A transformer core loop is wound from amorphous ribbon only 0.025 mm thick, which cannot hold its own shape. We need a lining for the loop's window that keeps it rectangular while the loop is handled, opened at its lower yoke, laced through two coils and closed again.

- Window in the ribbon: 150 x 500 mm, corners of 6.5 mm radius, 170 mm deep.
- In service the loop hangs by its upper yoke on four bearers, each 20 mm wide, centred 22 and 57 mm to each side of the window's middle. They cross the full depth.
- Load: the loop's weight, 55 x 170 x 0.88 x 1,462 mm³ x 7.2 g/cm³ = 87 kg.
- The coils' formers stand 4 mm inside the ribbon's faces on both legs, and must not be touched.
- The lining lies in the core's 50 Hz flux, so its own losses must be small.
- Mineral oil up to 100 °C.
- Quantity: 1,200 a year.

Three turns of 0.35 mm core steel make a lining about 1 mm thick. One such sheet is 14 times as thick as the ribbon, and so 14³ = 2,700 times as stiff in bending. That keeps the window square, and lets the upper yoke rest on its bearers without the innermost ribbon taking their edges. The pressure there is low: 850 N / (4 x 20 x 170 mm²) = 0.06 MPa.

A single 1 mm strip would fill the same space, but eddy losses rise with the square of the thickness, to about eight times those of 0.35 mm sheet. Thin turns are also easier to spring open for lacing. The part is shown closed, as it stands in service.

The outside follows the window, 150 x 500 mm with 6.5 mm corners, so the ribbon is backed all round. The inside is 148 x 498 mm and leaves 3 mm to the coils' formers. The width is the ribbon's full 170 mm, so no edge of the loop hangs unsupported.

CAD program (OpenSCAD, mm):

```openscad
// Inner loop liner.

$fn = 96;

RIBBON_W = 170;
BAND_T = 1;
WINDOW_R = 6.5;
CORE_WINDOW_H = 500;
INNER_WINDOW = 150;
window = INNER_WINDOW;
start = -BAND_T;
end = 0;

module rounded_rectangle(w, h, r) {
    offset(r = r)
        square([w - 2 * r, h - 2 * r], center = true);
}

rotate([90, 0, 90])
    linear_extrude(height = RIBBON_W, center = true)
        difference() {
            rounded_rectangle(window + 2 * end, CORE_WINDOW_H + 2 * end, WINDOW_R + end);
            rounded_rectangle(window + 2 * start, CORE_WINDOW_H + 2 * start, WINDOW_R + start);
        }
```
